- Joins a drone's wing spars to one of two beams in its pod.
- Datum: the main spar's axis, and the beam's top 28.5 mm below it.
- Main spar: carbon tube, 39.9 mm in diameter, bonded in. A 4 mm pin passes through it horizontally, fore and aft.
- Rear spar: 11.9 mm in diameter, 78 mm aft and 2.5 mm higher, bonded in.
- The beam is 15 mm wide, with M5 threads 30 mm forward and 100 mm aft.
- Loads from the rotors: 106 N up and 29.5 N m of twist about the main spar. A 3 g landing gives about 95 N down.
- The rear spar carries little.
- Damp air under a cover.
- Quantity: 80 a year.

Twist is the load that matters. Over bolts 130 mm apart it comes to 29.5 / 0.13 = 227 N a bolt, up at one and down at the other. The direct shape for that is a triangle in side view, from a ring round the spar to both bolts.

A triangle of one thickness can be laser-cut from plate, here 9.53 mm aluminium 6061-T6, which sits within the beam's width. The window and the main seat are finished on a mill, and the other holes are drilled in a jig.

The ring is 2.5 mm wide and the sloping strut 4 mm. The foot is 7 mm high under the bolt heads. The rear spar has a small ring on an 8 mm post.

The seats are 40 and 12 mm, which leaves 0.05 mm all round for glue. The cross pin backs the main bond against twist. The glue must line the bores all round, because bare aluminium would corrode against carbon.

The model, in FreeCAD:

```python
"""Wing mount, drawn lying on its side: x runs aft, y up and z along the span.

The top of the beam (the longeron) is at y = 0, and the main spar's axis at x = -56, y = 28.5.
"""

import math
import FreeCAD as App
import Part
from FreeCAD import Vector

CLEAR = {3: 3.4, 4: 4.5, 5: 5.5}
CROSS_PIN = 4
SPAR_D = 40
SPAR_Y = -56
SPAR_Z = 361.5
PIN_D = 12
PIN_Y = 22
PIN_Z = 364
SPARS = ((SPAR_Y, SPAR_Z, SPAR_D), (PIN_Y, PIN_Z, PIN_D))
SPAR_RING = 2.5
MOUNT_THICK = 9.53
MOUNT_FOOT = 7
MOUNT_TOE = 6.5
MOUNT_STRUT = 4
MOUNT_BOLTS_Y = (-86, 44)
LONGERON_TOP = 333
AFT = Vector(0, 1, 0)

PIN_HOLE = CROSS_PIN + 0.1
MOUNT_SEATS = [(y, z - LONGERON_TOP, d) for y, z, d in SPARS]


def prism(points, middle):
    """The outline through the points, closed by an arc through middle, as thick as the mount."""
    arc = Part.Arc(points[-1], middle, points[0]).toShape()
    outline = Part.Wire(Part.makePolygon(points).Edges + [arc])
    return Part.Face(outline).extrude(Vector(0, 0, MOUNT_THICK))


def upright_edges(shape):
    return [e for e in shape.Edges if e.BoundBox.ZLength > MOUNT_THICK / 2]


def mount_plate():
    """Seen along the span, with the longeron's top at y = 0: a triangle that takes the main spar's torque to both bolts, with a post for the rear spar."""
    (main_y, main_z, _), (rear_y, rear_z, _) = MOUNT_SEATS
    (front, back), r = MOUNT_BOLTS_Y, SPAR_D / 2 + SPAR_RING
    main = Vector(main_y, main_z, 0)
    heel = Vector(back - MOUNT_TOE, MOUNT_FOOT, 0)
    reach = main - heel
    turn = App.Rotation(Vector(0, 0, 1), -math.degrees(math.asin(r / reach.Length)))
    slope = turn.multVec(Vector(reach).normalize())
    crown = heel + slope * reach.dot(slope)

    inner = crown + Vector(-slope.y, slope.x, 0) * MOUNT_STRUT
    window = prism(
        [
            main + Vector(r * math.sqrt(0.5), -r * math.sqrt(0.5), 0),
            Vector(main_y + main_z - MOUNT_STRUT, MOUNT_STRUT, 0),
            inner - slope * ((inner.y - MOUNT_STRUT) / slope.y),
            inner - slope * math.sqrt(r**2 - (r - MOUNT_STRUT) ** 2),
        ],
        main + Vector(r, 0, 0),
    )
    window = window.makeFillet(2.5, upright_edges(window))

    plate = prism(
        [
            Vector(main_y - r, main_z, 0),
            Vector(main_y - r, MOUNT_FOOT, 0),
            Vector(front - MOUNT_TOE, MOUNT_FOOT, 0),
            Vector(front - MOUNT_TOE, 0, 0),
            Vector(back + MOUNT_TOE, 0, 0),
            Vector(back + MOUNT_TOE, MOUNT_FOOT, 0),
            heel,
            crown,
        ],
        main + Vector(0, r, 0),
    )
    ring = Part.makeCylinder(PIN_D / 2 + SPAR_RING + 0.5, MOUNT_THICK, Vector(rear_y, rear_z, 0))
    post = Part.makeBox(2 * MOUNT_STRUT, rear_z, MOUNT_THICK, Vector(rear_y - MOUNT_STRUT, 0, 0))
    plate = plate.multiFuse([ring, post]).removeSplitter()
    corners = [e for e in upright_edges(plate) if 1 < e.CenterOfMass.y < main_z - 1]
    return plate.makeFillet(2, corners).cut(window)


mount = mount_plate()
for y, z, d in MOUNT_SEATS:
    mount = mount.cut(Part.makeCylinder(d / 2, MOUNT_THICK, Vector(y, z, 0)))
    mount = mount.cut(Part.makeCone(d / 2, d / 2 + 0.5, 0.5, Vector(y, z, MOUNT_THICK - 0.5)))
for y in MOUNT_BOLTS_Y:
    mount = mount.cut(Part.makeCylinder(CLEAR[5] / 2, MOUNT_FOOT, Vector(y, 0, MOUNT_THICK / 2), AFT))
main_y, main_z, _ = MOUNT_SEATS[0]
length = SPAR_D + 4 * SPAR_RING
mount = mount.cut(
    Part.makeCylinder(PIN_HOLE / 2, length, Vector(main_y - length / 2, main_z, MOUNT_THICK / 2), Vector(1, 0, 0))
)

result = mount.removeSplitter()
Part.show(result)
```
